- A right-angle gearbox rides on the shaft that it drives. This part keeps its housing from turning, yet lets it follow the shaft's small wobble.
- Datum: the shaft's axis at the gearbox's flat face, which is 90 mm square with four M8 threads, 16 mm deep, at 70 x 70 mm.
- The 25 mm shaft comes out through the middle of that face and turns.
- A rubber bush, 30 mm outside with a 20 mm long core, is fixed to the chassis 110 mm in front of the shaft and 23 mm below it.
- The bush's core spans from 5 mm behind the gearbox's face to 15 mm in front of it, where the chassis begins.
- Torque: 225 Nm at peak, either way.
- Needed: 30 a year, for a site cart that sees dust and damp.

With the bush 112 mm from the shaft, 225 Nm becomes 2.0 kN. A flat plate carries that easily, so I laser-cut it from 10 mm S235.

A 90 mm square covers the gearbox's face, and a bar 46 mm wide runs from it to the bush. Where the bar leaves the square, 2.0 kN x 66 mm over 3,530 mm³ is 38 MPa. The width comes from the bush: its 30 mm hole keeps an 8 mm wall all round. The plate's middle lies at the middle of the bush's core, so the push doesn't twist it.

Four 9 mm holes take M8 screws, the worst with about 1.6 kN to hold by friction. A 32 mm hole clears the turning shaft by 3.5 mm. The part is bolted rather than welded, so it is zinc-plated: thick paint under the screws would settle and loosen them.

The part in build123d (millimetres):

```python
"""Torque arm, drawn lying flat: x runs to the back, y up, and z away from the gearbox's face at z = 0. The shaft's axis is at x = -30, y = 478."""

import math
from build123d import *

CLEAR = {3: 3.4, 4: 4.5, 5: 5.5, 6: 6.6, 8: 9, 10: 11, 12: 13.5}
SHAFT_Y = -30
SHAFT_Z = 478
SHAFT_HOLE = 32
GEARBOX = 90
GEARBOX_BOLTS = 70
ARM_T = 10
ARM_END = (-140, 455)
ARM_BUSH_D = 30
CUT = Mode.SUBTRACT
ORIGIN = ((0, 0),)


def moved(spots, by):
    return [(x + by[0], y + by[1]) for x, y in spots]


def grid(dx, dy, about=(0, 0)):
    return moved([(x * dx / 2, y * dy / 2) for x in (-1, 1) for y in (-1, 1)], about)


def rect(x0, x1, y0, y1, r=0, mode=Mode.ADD):
    with Locations(((x0 + x1) / 2, (y0 + y1) / 2)):
        if r:
            RectangleRounded(abs(x1 - x0), abs(y1 - y0), r, mode=mode)
        else:
            Rectangle(abs(x1 - x0), abs(y1 - y0), mode=mode)


def discs(d, spots=ORIGIN, mode=Mode.ADD):
    with Locations(*spots):
        Circle(d / 2, mode=mode)


def holes(d, spots=ORIGIN):
    discs(d, spots, CUT)


def stroke(p, q, width, mode=Mode.ADD):
    """A bar with round ends from p to q."""
    with Locations(((p[0] + q[0]) / 2, (p[1] + q[1]) / 2)):
        SlotCenterToCenter(math.dist(p, q), width, math.degrees(math.atan2(q[1] - p[1], q[0] - p[0])), mode=mode)


GEARBOX_SPOTS = grid(GEARBOX_BOLTS, GEARBOX_BOLTS, (SHAFT_Y, SHAFT_Z))

half = GEARBOX / 2
with BuildPart() as piece:
    with BuildSketch():
        rect(SHAFT_Y - half, SHAFT_Y + half, SHAFT_Z - half, SHAFT_Z + half, 5)
        stroke(ARM_END, (SHAFT_Y, SHAFT_Z), ARM_BUSH_D + 16)
        holes(SHAFT_HOLE, [(SHAFT_Y, SHAFT_Z)])
        holes(ARM_BUSH_D, [ARM_END])
        holes(CLEAR[8], GEARBOX_SPOTS)
    extrude(amount=ARM_T)

result = piece.part
```
